On top of a robot's forearm, this part carries a hose rail on one side and two posts on the other.

Coordinates: x forward from the elbow axis, y from the forearm's centre line, mm.
- Forearm: flat top with M3 threads at (191, ±29). It is 83 wide.
- Rail: 12 wide, lying on this part at y -68.5 under a clamp. The clamp's two M3 screws come from above at x 207 and 219, and have no nuts below.
- Posts: 14 × 12, centred at (204, 53) and (210, 70). Each is held from below by two M3 screws, 8 apart along x.
- The wrist, 67 across, swings up through the forearm's fork and comes back as far as x 202. That space must stay open.
- Load: a hose tug twists the rail's seat with 1.25 N m about the forearm's length.
- 600 a year.

The wrist needs the middle free, so the plate is a narrow bar behind it with an arm on each side. I laser cut it from 3 mm 5052-H32 and tap it.

The bar runs from x 185 to 197, 5 mm behind the wrist's path, and is screwed down at its two ends. The arms reach out to y -75 for the rail and y 78 for the posts. Their inner edges open from 30 to 36 mm off the centre line, which follows the round of the wrist.

The clamp's screws go into threads in the plate, so that no nut has to be held under the arm; 3 mm gives M3 six turns. The posts get plain 3.4 mm holes, since their screws come from below.

The weakest section is the bar at a screw hole, with 8.6 mm of width left. There 1.25 N m gives 1,250 / 12.9 = 97 MPa, about half of the alloy's yield strength.

The model, in CadQuery:

```python
"""Cross plate. Open between its arms, where the wrist swings up"""

import cadquery as cq

CLEAR = {3: 3.4, 4: 4.5, 6: 6.6}


def grid(us, vs):
    return [(u, v) for u in us for v in vs]


GUIDE_Y = -68.5
SPACER_SPOTS = grid([-4, 4], [0])
CROSS_T, CROSS_SPOTS, POSTS = 3, grid([191], [-29, 29]), [(204, 53), (210, 70)]
CLAMP_AT = (213, GUIDE_Y)
CLAMP_SPOTS = grid([-6, 6], [0])


def rounded(corners, t):
    """A plate with its outline through corners (x, y, radius), anticlockwise."""
    plate = cq.Workplane("XY").polyline([(x, y) for x, y, _ in corners]).close().extrude(t)
    for x, y, r in corners:
        plate = plate.edges("|Z").edges(cq.selectors.NearestToPointSelector((x, y, t / 2))).fillet(r)
    return plate


plan = [(185, -36, 4), (201, -75, 2), (225, -75, 2), (225, -36, 3), (197, -30, 5), (197, 30, 5), (221, 36, 3), (219, 78, 2), (201, 78, 2), (185, 36, 4)]

result = (
    rounded(plan, CROSS_T)
    .faces(">Z")
    .workplane(origin=(0, 0, 0))
    .pushPoints([(x + u, y) for x, y in POSTS for u, _ in SPACER_SPOTS] + CROSS_SPOTS)
    .hole(CLEAR[3])
    .faces(">Z")
    .workplane(origin=(*CLAMP_AT, 0))
    .pushPoints(CLAMP_SPOTS)
    .hole(3)
)
```
